We need 6,000 of these a year, two to a frame. Each spans between two steel side walls and holds the top or bottom edge of five connector plates.

Take the datum midway between the walls, on the line through the middle of the wall holes: x across, y back, z up, in mm. The walls' inner faces are at x ±215.9. Each wall has two 3.0 holes at y ±3.6, z 0, for 4-40 screws that reach 6.0 past the face. The plates' backs lie at y -8. Their 4-40 screws are at z 0, ten in a row at 43.18, centred on x 0, and enter up to 6.

Keep within 4.3 above and below the datum, and within y 10 at the back. A plug can put 100 N rearward on one rail at any point. It must take no set and should bend 0.5 at most. Mass 110 g at most. It must conduct to both walls. Dry, indoor use.

A plain flat bar does this job: 16 mm deep, along the push, and 5 mm high, which leaves 1.08 mm beside each 4-40 thread. In aluminium 6061-T6 it weighs about 91 g; steel would weigh over 260 g. Left bare, it conducts at its ends.

Extruded bar is sawn, then milled to 431.8 mm and tapped along the face in one set-up. The ends are tapped in a jig. Holes are tapped 8.5 mm deep, so that 6.5 mm of full thread remains behind the tap's lead. The end holes stop about 10 mm short of the first plate hole.

At a plate hole near the middle, 100 N gives at most about 96 MPa, well below yield. The bend lies between about 0.4 mm with clamped ends and 1.5 mm with free ones. Thin walls will not clamp it fully, so I expect to miss 0.5 mm when one rail takes the whole push.

The model, in CadQuery:

```python
"""Rail. Origin: the middle of the bar."""

from math import radians, tan
import cadquery as cq

RAIL_L, RAIL_D, RAIL_H, RAIL_R = 431.8, 16, 5, 0.4
PLATE_HOLES = 10
END_PITCH = 7.2  # between the two screws in each end of a rail
THREAD_D = 2.845
TAP_DRILL = 2.25
TAP_DEPTH, DRILL_DEPTH, DRILL_POINT = 8.5, 9.5, 118  # the tap's lead takes 2 and leaves 6.5 of full thread
MOUTH_D = 3.2  # chamfer at each thread
PLATE_PITCH = RAIL_L / PLATE_HOLES
END_YS = (-END_PITCH / 2, END_PITCH / 2)


def tapped_hole():
    """A blind 4-40 hole with a chamfered mouth, from z = 0 down."""
    point = TAP_DRILL / 2 / tan(radians(DRILL_POINT / 2))
    profile = [
        (0, 0),
        (MOUTH_D / 2, 0),
        (THREAD_D / 2, -(MOUTH_D - THREAD_D) / 2),
        (THREAD_D / 2, -TAP_DEPTH),
        (TAP_DRILL / 2, -TAP_DEPTH),
        (TAP_DRILL / 2, -DRILL_DEPTH),
        (0, -DRILL_DEPTH - point),
    ]
    return cq.Workplane("XZ").polyline(profile).close().revolve(360, (0, 0, 0), (0, 1, 0)).val()


hole = tapped_hole()
rail = cq.Workplane("XY").box(RAIL_L, RAIL_D, RAIL_H).edges("|X").fillet(RAIL_R)

# threads for the connector plates
rail = rail.cut(
    cq.Workplane("XZ", origin=(0, -RAIL_D / 2, 0))
    .rarray(PLATE_PITCH, 1, PLATE_HOLES, 1)
    .eachpoint(hole, True)
)

# threads for the end screws
for side in (-1, 1):
    end = cq.Plane(origin=(side * RAIL_L / 2, 0, 0), xDir=(0, 1, 0), normal=(side, 0, 0))
    rail = rail.cut(cq.Workplane(end).pushPoints([(y, 0) for y in END_YS]).eachpoint(hole, True))

result = rail
```
